Greased gears lie in the top of a lifting platform and need closing against carton dust. Technicians remove the closure to grease them. 300 a year.

Datum: platform axis, on the ledge that supports the closure. The platform's rim, on which the load rests, is 5 mm higher; nothing may reach it. The recess above the ledge is a 103 mm radius circle, reduced to 97 mm within 37.5° of the x axis on both sides. Four lobes of 36 mm radius stand at (±76.2, ±58.4) and one of 35 mm at (0, 94). Where lobes meet the 97 mm arcs the corners are rounded to 5 mm; where they meet the 103 mm arcs, to 12 mm.

A 144 mm ring turns in the middle, its top level with the ledge. Other turning parts stay 1 mm below. The ledge has M4 threads at (±41, ±89). It carries no load.

With no load to carry, a flat sheet is enough, and a laser cuts the lobed outline without tooling. I use 2 mm DC01: stiff enough to lie flat between four screws, and low enough that M4 button heads, 2.2 mm high, end 0.8 mm under the rim.

The outline follows the recess with a 0.5 mm gap all round. That leaves room for the powder coat and lets the cover drop in, while the lobes still locate it. The four screw holes are 4.5 mm.

The middle opening is 148 mm, 2 mm clear of the turning ring all round. The sheet could not run over the ring without rubbing, as the ring's top is level with the ledge. A narrow open gap is the price; the grease has to hold back what dust gets in.

The edges are tumbled before coating, because technicians handle the cover at each greasing.

CAD program (FreeCAD, mm):

```python
"""Cover."""

import math
import FreeCAD as App
import Part
from FreeCAD import Vector

MODULE = 2
RING_TEETH, SCREW_TEETH, DRIVE_TEETH = 76, 20, 18
SCREW_R = MODULE * (RING_TEETH + SCREW_TEETH) / 2
DRIVE_Y = MODULE * (RING_TEETH + DRIVE_TEETH) / 2
SCREW_ANGLE = 37.5  # between the x axis and the middle of each 36 mm lobe
STATION_ANGLES = (180 + SCREW_ANGLE, -SCREW_ANGLE, SCREW_ANGLE, 180 - SCREW_ANGLE)
CLEAR = {3: 3.4, 4: 4.5, 5: 5.5, 6: 6.6}
RECESS_R = 103
RECESS_SIDE_R = 97
LOBE_R = 36
DRIVE_LOBE_R = 35
LOBE_BLEND, SIDE_BLEND = 12, 5
COVER_T, COVER_GAP, COVER_OPENING = 2, 0.5, 148
COVER_SCREW_X, COVER_SCREW_Y, COVER_M = 41, 89, 4


def polar(r, angle):
    return Vector(r * math.cos(math.radians(angle)), r * math.sin(math.radians(angle)), 0)


COVER_HOLES = [(i * COVER_SCREW_X, j * COVER_SCREW_Y) for i in (-1, 1) for j in (-1, 1)]


def inside_corner(lobe, middle, side):
    """The blend where a lobe meets the middle circle: its angle, and its points on the lobe, halfway and on the circle."""
    distance, angle, lobe_r = lobe
    middle_r, blend = middle
    reach = middle_r + blend
    turn = math.acos((distance**2 + reach**2 - (lobe_r + blend) ** 2) / (2 * distance * reach))
    blend_angle = angle + side * math.degrees(turn)
    center = polar(reach, blend_angle)
    lobe_center = polar(distance, angle)
    on_lobe = lobe_center + (center - lobe_center) * (lobe_r / (lobe_r + blend))
    on_middle = polar(middle_r, blend_angle)
    inward = (on_lobe + on_middle) * 0.5 - center
    halfway = center + inward * (blend / inward.Length)
    return blend_angle, on_lobe, halfway, on_middle


def recess_outline(gap=0):
    """The lobed recess for the cover, drawn smaller by gap."""
    # lobes counterclockwise: distance, angle, radius
    stations = [(SCREW_R, a, LOBE_R - gap) for a in STATION_ANGLES]
    lobes = stations[:3] + [(DRIVE_Y, 90, DRIVE_LOBE_R - gap)] + stations[3:]
    # the middle circle after each lobe: radius, blend
    outer = (RECESS_R - gap, LOBE_BLEND + gap)
    side = (RECESS_SIDE_R - gap, SIDE_BLEND + gap)
    middles = [outer, side, outer, outer, side]

    starts = [inside_corner(lobe, middles[i - 1], -1) for i, lobe in enumerate(lobes)]
    ends = [inside_corner(lobe, middles[i], 1) for i, lobe in enumerate(lobes)]
    edges = []
    for i, (distance, angle, lobe_r) in enumerate(lobes):
        _, start_lobe, start_half, start_middle = starts[i]
        end_angle, end_lobe, end_half, end_middle = ends[i]
        next_angle, _, _, next_middle = starts[(i + 1) % len(lobes)]
        middle_angle = end_angle + (next_angle - end_angle) % 360 / 2
        edges += [
            Part.Arc(start_middle, start_half, start_lobe).toShape(),
            Part.Arc(start_lobe, polar(distance + lobe_r, angle), end_lobe).toShape(),
            Part.Arc(end_lobe, end_half, end_middle).toShape(),
            Part.Arc(end_middle, polar(middles[i][0], middle_angle), next_middle).toShape(),
        ]
    return Part.Face(Part.Wire(edges))


outline = recess_outline(COVER_GAP)
cover = outline.extrude(Vector(0, 0, COVER_T))
cutters = [Part.makeCylinder(COVER_OPENING / 2, COVER_T + 2, Vector(0, 0, -1))]
for x, y in COVER_HOLES:
    cutters.append(Part.makeCylinder(CLEAR[COVER_M] / 2, COVER_T + 2, Vector(x, y, -1)))
cover = cover.cut(cutters)

result = cover
Part.show(result)
```
